Taper rings between a 35 mm shaft and a 40 mm pulley bore grip only when they are pushed together, and this part does the pushing. Taking the pulley's front face as datum, the rings' front end lies 2.5 mm inside the bore. The pulley has eight M5 threads on a 59 mm circle, 12.5 mm deep, and the screws together pull with 46 kN. The shaft ends 4.5 mm in front of the pulley's face. It may reach 30 mm in front of the pulley, screw heads included, and is undone by dealers with a hex key. Oil and coolant splash it; 4,000 are made a year.

All the screw force must end in the rings, never in the pulley's face. So a nose 4 mm long and 39.8 mm across enters the bore, and when the rings are tight a gap of 1.5 mm remains behind the plate.

The screws sit about 11 mm outside the middle of the nose's wall and try to dish the plate. The ring bending is 46 kN × 11 mm / 2π = 80 Nm. At 13.5 mm thick that gives some 280 MPa at the bore, on a section through a screw hole, close under the yield of normalised C45, so the screws need a torque wrench.

It is turned from C45, drilled with eight 5.5 mm holes, and blackened. The bore is 35.2 mm, free on the shaft. The outside is 72 mm, which carries the 8.5 mm screw heads fully. M5 × 25 screws reach 10 mm into the pulley, and their heads end 20 mm in front of it.

The model, in FreeCAD:

```python
"""Clamp flange, built about the shaft's axis.

Z points to the motor; z = 0 is the motor's flange face, 74.5 behind the pulley's front face.
"""

import math
import FreeCAD as App
import Part
from FreeCAD import Vector

LEAD = 0.5
CLEARANCE = {2: 2.2, 3: 3.4, 4: 4.5, 5: 5.5, 6: 6.6}
PULLEY_FRONT = -74.5
CLAMP_D, CLAMP_FRONT, CLAMP_GAP, CLAMP_R, CLAMP_SCREWS, CLAMP_ANGLE = 72, -89.5, 1.5, 29.5, 8, 22.5
PULLEY_BORE, LOCK_D, LOCK_W, LOCK_PAIRS, LOCK_FLOOR = 35.05, 40, 7, 2, -58  # locking elements 35 x 40


def polar(r, angle):
    return r * math.cos(math.radians(angle)), r * math.sin(math.radians(angle))


def around(r, count, start=0):
    return [polar(r, start + 360 * k / count) for k in range(count)]


CLAMP_SPOTS = around(CLAMP_R, CLAMP_SCREWS, CLAMP_ANGLE)


def section(points):
    """The half section (r, z) of a round piece."""
    corners = [Vector(r, 0, z) for r, z in points]
    return Part.Face(Part.makePolygon(corners + corners[:1]))


CLAMP_BACK = PULLEY_FRONT - CLAMP_GAP
CLAMP_NOSE = LOCK_FLOOR - LOCK_PAIRS * LOCK_W
CLAMP_BORE = PULLEY_BORE + 0.15
CLAMP_OUTLINE = [(CLAMP_D / 2 - LEAD, CLAMP_FRONT), (CLAMP_D / 2, CLAMP_FRONT + LEAD), (CLAMP_D / 2, CLAMP_BACK - LEAD), (CLAMP_D / 2 - LEAD, CLAMP_BACK),
                 (LOCK_D / 2 - 0.1, CLAMP_BACK), (LOCK_D / 2 - 0.1, CLAMP_NOSE - 0.3), (LOCK_D / 2 - 0.4, CLAMP_NOSE)]

profile = section([(CLAMP_BORE / 2, CLAMP_FRONT + LEAD), (CLAMP_BORE / 2 + LEAD, CLAMP_FRONT), *CLAMP_OUTLINE, (CLAMP_BORE / 2, CLAMP_NOSE)])
part = profile.revolve(Vector(0, 0, 0), Vector(0, 0, 1), 360)
holes = [Part.makeCylinder(CLEARANCE[5] / 2, CLAMP_BACK - CLAMP_FRONT, Vector(x, y, CLAMP_FRONT)) for x, y in CLAMP_SPOTS]
part = part.cut(holes)

result = part
Part.show(result)
```
